A cabinet door of 1 mm steel is locked by a rotary latch inside the cabinet. This part sits on the door and enters the latch. Each robot has two: one at the top of one leaf, and one turned over at the bottom of the other. 400 a year.

Datum: x inward from the door's outer face, y from the line where both leaves meet toward the hinge, z up from the latch's middle plane.

- The latch's mouth is 9 mm wide, centred on y 20, and ends at x 43.
- Its hook, 3 mm thick, swings in from the hinge side and draws on a cross bar whose outer edge lies at x 38. Hook and ejecting finger leave 4.7 mm between them for the bar. The hook needs 12 mm free ahead of the bar.
- The door's top flange begins at z 4; a window pane begins at z -25.5, or at -15.5 for the piece that is turned over.
- Pull on the door: up to 100 N.
- Nothing may show on the door's outside.

The latch needs a bar with a free window before it, 38 mm behind the door's face. An angle of 2 mm DC01 gives both: a foot on the door's inside and a blade that stands inward at y 20. It is laser-cut, bent once, spot-welded and coated with the door. Spot welds mark a 1 mm skin, so a broad flat electrode bears on the door's outside, and any mark left is smoothed before coating.

The window runs from x 24 to 38 and is 5 mm high, so the 3 mm hook has 1 mm above and below. Behind it remains a bar of 4 mm, which fits between hook and finger. The blade ends at x 42, 1 mm short of the mouth's end.

Under 100 N the bar has 100 × 5 / 4 / 5.33 mm³ = 23.4 MPa, and the two 2.5 mm rails beside the window have 10.

The pull also tries to peel off the foot, so this is 18 long and 17 high, while the blade narrows to 10 at the latch. With welds about 9 mm from the blade, the foot has 100 × 9 / 11.3 mm³ = 80 MPa. It spans z -14 to 3, clear of flange and pane.

The part in build123d (millimetres):

```python
"""Front striker, the mirror image of the rear one. Here the hinge lies toward -y, so the brief's y 20 is y -20 in the finished piece."""

from build123d import *

WIDTH = 400
SIDE = WIDTH / 2
SKIN = 1
LINTEL_Z = 1154
DOOR_GAP = 2.5
DOOR_T = 18
DOOR_HEEL = 12
LATCH_X = -162
LATCH_Y = 20
LATCH_T = 15
STRIKER_T, STRIKER_FOOT, STRIKER_H, STRIKER_WINDOW, STRIKER_BAR = 2, (18, 17), 10, (14, 5), 4
DOOR_TOP = LINTEL_Z - DOOR_GAP
LATCH_Z = LINTEL_Z - LATCH_T / 2
Z = Vector(0, 0, 1)


def bent(points, t, radius=None):
    """Section of a bent sheet: the points run along one face, and the metal lies to their left. The inside radius is t, or as given for each bend."""
    points = [Vector(p) for p in points]
    ways = [(b - a).normalized() for a, b in zip(points, points[1:])]
    lefts = [Z.cross(way) for way in ways]
    mitres = [lefts[0], *((a + b) / (1 + a.dot(b)) for a, b in zip(lefts, lefts[1:])), lefts[-1]]
    behind = [p + m * t for p, m in zip(points, mitres)]
    with BuildSketch() as section:
        Polygon(*points, *reversed(behind), align=None)
        for k, r in enumerate(radius or [t] * (len(points) - 2), 1):
            inner, outer = (behind[k], points[k]) if ways[k - 1].cross(ways[k]).Z > 0 else (points[k], behind[k])
            fillet(section.vertices().sort_by_distance(inner)[0], r)
            fillet(section.vertices().sort_by_distance(outer)[0], r + t)
    return section.sketch


def make_rear_striker():
    """In the door's coordinates, about the latch's middle plane. Its foot is spot-welded beside the flange; the latch's bolt swings into its window. Turned over, it is the other door's lower striker."""
    bar, face, top, step = LATCH_X + SIDE, LATCH_Y - STRIKER_T / 2, DOOR_TOP - 2 * SKIN - LATCH_Z, DOOR_T + 2
    low, tip, half = top - STRIKER_FOOT[1], bar + STRIKER_BAR, STRIKER_H / 2
    with BuildPart() as striker:
        with BuildSketch(Plane.XY.offset(low)):
            add(bent([(SKIN, face + STRIKER_FOOT[0]), (SKIN, face), (DOOR_HEEL, face)], STRIKER_T))
        extrude(amount=STRIKER_FOOT[1])
        with BuildSketch(Plane.XZ.offset(-face)):
            Polygon((DOOR_HEEL, low), (step, -half), (tip, -half), (tip, half), (step + half - top, half), (step, top), (DOOR_HEEL, top), align=None)
            with Locations((bar, 0)):
                RectangleRounded(*STRIKER_WINDOW, 0.5, align=(Align.MAX, Align.CENTER), mode=Mode.SUBTRACT)
        extrude(amount=-STRIKER_T)
    return striker.part


with BuildPart() as striker:
    add(make_rear_striker())
    mirror(about=Plane.XZ, mode=Mode.REPLACE)

result = striker.part
```
